The lower floor plate of a small crash-prone quadcopter ties four arm roots to the camera cage; 800 are needed a year. Measured from the craft's centre, with the nose toward +y, the roots lie on its top face and are clamped by M3 cap screws (heads 5.5 mm across, underneath) at (±20.1, ±15.3) and (0, 0). Each root runs 20 mm inward of its screw, and its motor, 58.8 mm outward, can be pushed up or down with 120 N. The cage stands on top, on M3 screws at (±12, 24.8), (±11, 70.3) and (0, 72.3). From y 68 forward its lip wraps the plate's edge, with corners of R5.15 about (±10.8, 70) and a front of R38.15 about (0, 38.6). A second plate, above the arms, carries everything behind them.

The plate has to hold the arm roots from below and carry the cage, and nothing else, so it stops behind the rear arm screws. Its rear edge is hollowed forward to y -15.5.

It is milled from 2 mm 7075-T6 and anodised. A downward 120 N tips the arm over the edge of the lug round its screw. With a lug radius of 4.8 mm, that edge takes about 380 N. The screw head supports the lug out to 2.75 mm, so the bending is 380 x 2.05 = 780 N mm on a section 7.9 mm wide, or about 150 MPa. The alloy yields near 480 MPa.

The nose follows the cage's lip with 0.15 mm of play. The sides are hollowed between the lugs, and windows lighten the middle. All ten screw holes are plain 3.2 mm, with no countersinks, so the plate is finished from one side.

CAD program (OpenSCAD, mm):

```openscad
// Front plate.

$fn = 192;

DIAGONAL = 168;
DIAGONAL_ANGLE = 35;
ARM_ANGLE = 34;
MOTOR_X = DIAGONAL / 2 * cos(DIAGONAL_ANGLE);
MOTOR_Y = DIAGONAL / 2 * sin(DIAGONAL_ANGLE);
CORNERS = [[1, 1], [-1, 1], [-1, -1], [1, -1]];  // front right, front left, rear left, rear right
PLATE_T = 2;
M3_CLEAR = 3.2;
eps = 0.1;

function pair(x, y) = [[x, y], [-x, y]];

function four(x, y) = [for (c = CORNERS) [c.x * x, c.y * y]];

function reversed(list) = [for (i = [len(list) - 1 : -1 : 0]) list[i]];

// A whole outline from the circles of its right half.
function both(half) = concat(half, [for (c = reversed(half)) if (c.x != 0) [-c.x, c.y, c.z]]);

// An outline mirrored in x (i = -1) or y (j = -1).
function flipped(circles, i = 1, j = 1) =
    let (moved = [for (c = circles) [i * c.x, j * c.y, c.z]])
    i * j < 0 ? reversed(moved) : moved;

// Heading of the straight from one circle to the next.
function heading(from, to) =
    atan2(to.y - from.y, to.x - from.x)
    + asin((from.z - to.z) / norm([to.x - from.x, to.y - from.y]));

// Angle turned on a circle of radius r: left round a boss, right round a hollow.
function turn(a, b, r) = r > 0 ? (b - a + 720) % 360 : -((a - b + 720) % 360);

// The face inside a belt that runs anticlockwise round circles [x, y, r]; r < 0 is a hollow.
module outline(circles) {
    n = len(circles);
    polygon([
        for (i = [0 : n - 1])
            let (
                c = circles[i],
                a = heading(circles[(i + n - 1) % n], c),
                sweep = turn(a, heading(c, circles[(i + 1) % n]), c.z),
                steps = max(1, ceil($fn * abs(sweep) / 360))
            )
            for (k = [0 : steps])
                let (t = a + sweep * k / steps)
                [c.x + c.z * sin(t), c.y - c.z * cos(t)]
    ]);
}

// Where a point of the front right arm lies: u outward from the motor.
function along_arm(u) = [MOTOR_X + u * cos(ARM_ANGLE), MOTOR_Y + u * sin(ARM_ANGLE)];

ARM_SCREW_U = -58.8;
EAR_R = 4.8;
EAR_X = along_arm(ARM_SCREW_U).x;
EAR_Y = along_arm(ARM_SCREW_U).y;
FRAME_SCREWS = concat(four(EAR_X, EAR_Y), [[0, 0]]);
POST_X = 12;
POST_Y = 24.8;
NOSE_SCREWS = concat(pair(11, 70.3), [[0, 72.3]]);
CAGE_SCREWS = concat(pair(POST_X, POST_Y), NOSE_SCREWS);
NOSE = [[10.8, 70, 5], [0, 38.6, 38]];
FRONT_PLATE = both(concat(
    [[0, -50.5, -35], [EAR_X, -EAR_Y, EAR_R], [38.3, 0, -19], [EAR_X, EAR_Y, EAR_R], [37.8, 36, -22]],
    NOSE
));
KEY_WINDOWS = [for (j = [1, -1]) flipped(both([[0, 8.6, 1.8], [0.8, 9.3, 1.8]]), j = j)];
FRONT_WINDOWS = concat(
    [
        both([[0, 58.8, 3], [2.1, 63.3, 3.2]]),
        both([[3.4, 20, 3], [0, 25.6, 2.2]])
    ],
    [for (i = [1, -1]) flipped([[7.5, 39.7, 2.3], [6.2, 51.4, 2.4], [4.9, 50, 2], [6, 40.4, 2]], i)],
    [for (i = [1, -1]) flipped([[9.1, 0, 2], [11.2, -2, 2], [11.2, 2, 2]], i)],
    KEY_WINDOWS
);

difference() {
    linear_extrude(PLATE_T)
        outline(FRONT_PLATE);

    for (window = FRONT_WINDOWS)
        translate([0, 0, -eps])
            linear_extrude(PLATE_T + 2 * eps)
                outline(window);

    for (p = concat(FRAME_SCREWS, CAGE_SCREWS))
        translate([p.x, p.y, -eps])
            cylinder(d = M3_CLEAR, h = PLATE_T + 2 * eps);
}
```
